A draw-wire encoder on the chassis measures the fork height of our stacker. Its wire must be tied to the carriage, and your part reaches out to meet it.

Start from the carriage plate's front face, which is painted S355 steel. The wire hangs plumb 110 mm in front of that face. It ends in a fitting with an M6 male thread, 8 mm long, that comes up from below. The wire pulls down with about 10 N. Allow for 200 N at the same place if somebody catches a strap on it.

A tube on the carriage has its top 15 mm below the arm's underside and reaches 50 mm from the plate. As the carriage rises, a fixed beam passes 136 mm from the plate, so keep everything within 130 mm. The reading must not drift by more than 0.2 mm from flexing. 400 a year.

A flat tongue is enough. I cut it by laser from 8 mm S355, the carriage's own steel, so it welds to the plate and is painted with it.

The thickness matches the fitting's 8 mm of thread, so M6 is tapped straight through at 110 mm and no nut is needed. The tongue ends 12 mm beyond that hole, at 122 mm, which leaves 14 mm to the passing beam.

Bending is greatest at the plate, so the tongue is 44 mm wide there and tapers to 24 at its end. A caught strap's 200 N makes 22 N m at the root, where W = 44 x 8²/6 = 469 mm³: 47 MPa. Under the wire's own 10 N the end sinks by less than 0.02 mm, well below the allowed drift. The outer corners have an 8 mm radius, since hands and cables come near them.

The part in CadQuery (millimetres):

```python
"""Wire arm."""

import cadquery as cq

BACK_T = 20
FLAG_T = 8
WIRE_X = 130

result = (
    cq.Workplane("XY")
    .polyline([
        (0, 22),
        (WIRE_X - BACK_T + 12, 12),
        (WIRE_X - BACK_T + 12, -12),
        (0, -22),
    ])
    .close()
    .extrude(FLAG_T)
    .edges("|Z and >X")
    .fillet(8)
    .faces(">Z")
    .workplane(origin=(WIRE_X - BACK_T, 0, 0))
    .hole(6)
)
```
